Where an encoder cable leaves a motor's plastic cap, a small cover is screwed over it. Your part keeps water out, both under the cover and along the cable, to IP67.

Datum: midway between the cover's screws, on its underside; z outward, y along the cable; mm. The cap's flat pad lies at z = −1.6, where hard feet stop the cover.

- Cover: 19.4 wide from y = −2.5 to 4, tapering to 13.8 at −6.
- Feet, with the screws in them: beyond x = ±5, y = −2 to 2.
- Chamber for cable and cores: 6.8 wide, y = −4.7 to −0.7, roof at 6.3.
- Opening in the pad for the cores: 6.0 wide, y = −4.85 to −2.55.
- Cable: 5.0 jacket, axis at z = 2.8; it ends at y = −2.2.
- Hexagon ring on the jacket: 6.4 across flats, y = 0.2 to 2.6, with a corner that dips to z = −0.7.

Coolant, up to 90 °C; 20,000 a year.

Two leaks meet here, under the cover and round the jacket. One piece closes both, so no joint is left between a flat gasket and a cable bush. It is pressed in nitrile rubber, which stands oil and coolant, with a side pin for the cable's hole.

The flat is 2.0 mm thick and is squeezed to 1.6, or 20 %. Its outline follows the cover. Notches leave the feet 0.15 mm of play, so the screws stand outside the sealed area, and 1.45 mm of rubber remains between feet and chamber.

The bush stands in the chamber's front end, 1.5 mm long. It is 7.0 mm wide and reaches z = 6.5, so the chamber presses it at the sides and the roof. Its hole is 4.5 mm, 0.5 less than the jacket.

One window lets the cores through to the cap. The rubber behind it overhangs the pad's opening by 0.15 mm, which leaves 1.15 mm seated on the pad. Another gives the hexagon ring's lower corner room, since it dips below the cover.

CAD program (build123d, mm):

```python
"""Encoder seal."""

from build123d import *

ROOT_R = 0.4
STOP_PLAY = 0.15  # between a stop and the rubber
BLOCK_WALL = 1.3
SEAL_T, SEAL_SQUEEZE, STOP_R = 2.0, 0.4, 2.0  # feet round the screws set the squeeze
SEAL_GAP = SEAL_T - SEAL_SQUEEZE
SIGNAL_SCREW = 7.0
SIGNAL_W, SIGNAL_H, SIGNAL_FRONT, SIGNAL_BACK = 19.4, 7.6, 4.0, 6.0
SIGNAL_BODY = 13.8
SIGNAL_SCALLOP = 2.5
SIGNAL_CABLE, SIGNAL_CABLE_H = 5.0, 2.8
SIGNAL_BUSH_L = 1.5
BUSH_GRIP, BUSH_SQUEEZE, BUSH_R = 0.5, 0.2, 0.6  # on the jacket, and in the block
BUSH_WALL = 0.9
SIGNAL_CRIMP_AF = 6.4
SIGNAL_CRIMP_L = 2.4
CRIMP_PLAY = 0.1
RIB_T = 0.8
SIGNAL_BUSH_Y = SIGNAL_FRONT - BLOCK_WALL - SIGNAL_CRIMP_L - 2 * CRIMP_PLAY - RIB_T


def mirrored(corners, about="x"):
    """Half an outline and its mirror image."""
    return corners + [(x, -y, r) if about == "x" else (-x, y, r) for x, y, r in reversed(corners)]


def rounded(corners):
    """A face through corners (x, y, radius), listed counter-clockwise."""
    with BuildSketch() as face:
        Polygon(*[c[:2] for c in corners], align=None)
        for radius in sorted({r for _, _, r in corners if r}):
            fillet([face.vertices().sort_by_distance((x, y, 0))[0] for x, y, r in corners if r == radius], radius)
    return face.sketch


def crimp_face(front, flats, length):
    """The crimp ring's pocket, behind a block's front wall."""
    with BuildSketch() as face:
        with Locations((0, front - BLOCK_WALL)):
            RectangleRounded(flats + 2 * CRIMP_PLAY, length + 2 * CRIMP_PLAY, 2 * CRIMP_PLAY, align=(Align.CENTER, Align.MAX))
    return face.sketch


def stop_faces(footprint, screw, back, play=0.0):
    """A block's two feet, from back behind its screws and out to its edge."""
    with BuildSketch() as faces:
        with Locations((screw - STOP_R - play, STOP_R + play)):
            Rectangle(screw, STOP_R + back + 2 * play, align=(Align.MIN, Align.MAX))
        mirror(about=Plane.YZ)
        add(footprint, mode=Mode.INTERSECT)
    return faces.sketch


def signal_footprint():
    return rounded(mirrored([(SIGNAL_BODY / 2, -SIGNAL_BACK, 0.8), (SIGNAL_W / 2, -SIGNAL_SCALLOP, 1), (SIGNAL_W / 2, SIGNAL_FRONT, 1)], "y"))


def signal_room_face():
    half = SIGNAL_CABLE / 2 + BUSH_WALL
    return rounded(mirrored([(half, BLOCK_WALL - SIGNAL_BACK, 0.8), (half, SIGNAL_BUSH_Y, 0.7)], "y"))


def outlet_seal(footprint, room, windows, roof, cable, cable_h, bush_y, bush_l):
    """A flat seal with the cable's bush standing on it, as moulded; z = 0 is the block's underside."""
    with BuildPart() as seal:
        with BuildSketch(Plane.XY.offset(-SEAL_GAP)):
            add(footprint)
            add(windows, mode=Mode.SUBTRACT)
        extrude(amount=SEAL_T)
        with BuildSketch(Plane.XY.offset(-SEAL_GAP)):
            with Locations((0, bush_y)):
                RectangleRounded(room.bounding_box().size.X + BUSH_SQUEEZE, bush_l, BUSH_R, align=(Align.CENTER, Align.MAX))
        extrude(amount=SEAL_GAP + roof - BLOCK_WALL + BUSH_SQUEEZE)
        fillet(seal.edges().group_by(Axis.Z)[-1], ROOT_R)
        with Locations(Pos(0, bush_y, cable_h) * Rot(90, 0, 0)):
            Hole((cable - BUSH_GRIP) / 2, bush_l)
    return seal.part


windows = [signal_room_face(), crimp_face(SIGNAL_FRONT, SIGNAL_CRIMP_AF, SIGNAL_CRIMP_L), stop_faces(signal_footprint(), SIGNAL_SCREW, STOP_R, STOP_PLAY)]

result = outlet_seal(signal_footprint(), signal_room_face(), windows, SIGNAL_H, SIGNAL_CABLE, SIGNAL_CABLE_H, SIGNAL_BUSH_Y, SIGNAL_BUSH_L)
```
